A double-acting piston with its rod, for a hydraulic vise. Oil at 60 bar works on both sides in turn. Datum: roof of the cylinder, Z up.

- Cylinder: 66 mm bore, flat floor at Z −31.5. The piston travels 16.1 mm and stops on roof and floor; oil must get behind it at both ends. It enters near the wall: through a 4 mm hole in the roof, 32 mm off the axis, and from a groove round the floor, 68 mm in diameter and 3 mm high.
- The rod leaves through a 25.4 mm hole with a seal and a wiper for a 25 mm rod. The wiper's lip ends at Z 12.5.
- With the piston at the roof, the rod carries a wedge whose underside is at Z 32.5. The wedge has a recess 14 × 2 deep and is held by an M10 × 30 screw with 13.5 mm under its head, tightened to 70 N m while the piston is held from below.
- Seal for a groove 66 × 58.5 × 3.2; guide strip 5.5 × 1.5.
- 300 a year.

Thickness follows from the room: 31.5 − 16.1 = 15.4 mm. That holds the guide strip's groove and the seal's groove side by side with 1.7 mm lands. The rim is 65.5 mm, so steel never touches the bore.

Piston and rod are one turning in 42CrMo4, with rim, grooves, rod and pilot cut in one chucking so that they run true. The rod is then induction-hardened and ground for its seal.

Raised pads of 36 mm diameter, 1 mm high above and 0.5 below, are the end stops, and they leave a gap for oil to start the piston. The rod's end tapers over 3 mm to pass the seals once. At the bottom of the stroke that taper begins at Z 13.4, still above the wiper.

A 13.96 mm pilot centres the wedge. The M10 thread runs 22 mm deep. Two 6 mm holes underneath, 46 mm apart, take pins that hold the piston against the 70 N m.

The part in CadQuery (millimetres):

```python
"""Piston, rod up. Z 0 here is the face of its lower pad; with the piston at the cylinder's roof, that roof is at Z 15.4."""

from math import radians, tan
import cadquery as cq

JAW_STROKE = 13.5
HOOK_ANGLE = 40  # from the piston's axis
SLOPE = tan(radians(HOOK_ANGLE))
PISTON_STROKE = round(JAW_STROKE / SLOPE, 1)
EDGE = 0.5  # broken edges and lead-ins
PLAY = 0.04  # of the ground fits
POINT = 140  # carbide drills
CORE = {5: 4.2, 6: 5, 8: 6.8, 10: 8.5, 12: 10.2}
SEAL_DEPTH, SEAL_GROOVE_W = 3.75, 3.2  # housings of piston seal and rod seal, ISO 7425
BLOCK_H = 33
BORE = 66
FLOOR = 7.5
RECESS_H = 6
ROD_D = 25
PILOT_D = 14
PILOT_H = 1.8
PILOT_LEAD = 0.4
PISTON_D, PAD_D, LOW_PAD_H, PAD_H = BORE - 0.5, 36, 0.5, 1  # only the guide ring and the seal touch the bore
PISTON_H = BLOCK_H + RECESS_H - FLOOR - PISTON_STROKE
BAND_GROOVE_D, BAND_GROOVE_W = BORE - 3, 5.6  # for the guide ring
SEAL_GROOVE_D = BORE - 2 * SEAL_DEPTH
PISTON_LAND = (PISTON_H - LOW_PAD_H - PAD_H - BAND_GROOVE_W - SEAL_GROOVE_W) / 3
BAND_Z = LOW_PAD_H + PISTON_LAND
SEAL_Z = BAND_Z + BAND_GROOVE_W + PISTON_LAND
ROD_L, ROD_THREAD, ROD_DRILL = 32.5, 22, 26
ROD_LEAD, ROD_LEAD_L = 1.2, 3  # passes seal and wiper once, and stays above them at work
HOLD_X, HOLD_D, HOLD_DEPTH = 23, 6, 5  # two holes for the pins that hold it while the wedge screw is tightened
ROD_TOP = PISTON_H + ROD_L


def turned(*profile):
    """A solid of revolution about Z from (radius, z) corners."""
    return cq.Workplane("XZ").polyline(profile).close().revolve(360, (0, 0), (0, 1))


def drilled(d, depth, wide=None, wide_depth=0, point=POINT):
    """A drilled hole down from z = 0 with its point; its mouth may be wider (a thread, a reamed seat)."""
    mouth = [(wide / 2, 0), (wide / 2, -wide_depth), (d / 2, -wide_depth)] if wide else [(d / 2, 0)]
    return turned((0, 0), *mouth, (d / 2, -depth), (0, -depth - d / 2 / tan(radians(point / 2))))


def tapped(size, thread, depth):
    return drilled(CORE[size], depth, size, thread)


rim, rod, pad, pilot = PISTON_D / 2, (ROD_D - PLAY) / 2, PAD_D / 2, (PILOT_D - PLAY) / 2
back, tip = PISTON_H - PAD_H, ROD_TOP + PILOT_H
piston = turned(
    (0, 0), (pad, 0), (pad + LOW_PAD_H, LOW_PAD_H), (rim - EDGE, LOW_PAD_H), (rim, LOW_PAD_H + EDGE),
    (rim, back - EDGE), (rim - EDGE, back), (pad + PAD_H, back), (pad, PISTON_H), (rod, PISTON_H),
    (rod, ROD_TOP - ROD_LEAD_L), (rod - ROD_LEAD, ROD_TOP), (pilot, ROD_TOP),
    (pilot, tip - PILOT_LEAD), (pilot - PILOT_LEAD, tip), (0, tip),
)
for d, z, width in ((BAND_GROOVE_D, BAND_Z, BAND_GROOVE_W), (SEAL_GROOVE_D, SEAL_Z, SEAL_GROOVE_W)):
    piston = piston.cut(cq.Workplane("XY", origin=(0, 0, z)).circle(BORE / 2).circle(d / 2).extrude(width))
piston = piston.cut(tapped(10, ROD_THREAD, ROD_DRILL).translate((0, 0, tip)))
hold = drilled(HOLD_D, HOLD_DEPTH, point=118).rotate((0, 0, 0), (1, 0, 0), 180)
for x in (-HOLD_X, HOLD_X):
    piston = piston.cut(hold.translate((x, 0, LOW_PAD_H)))

result = piston
```
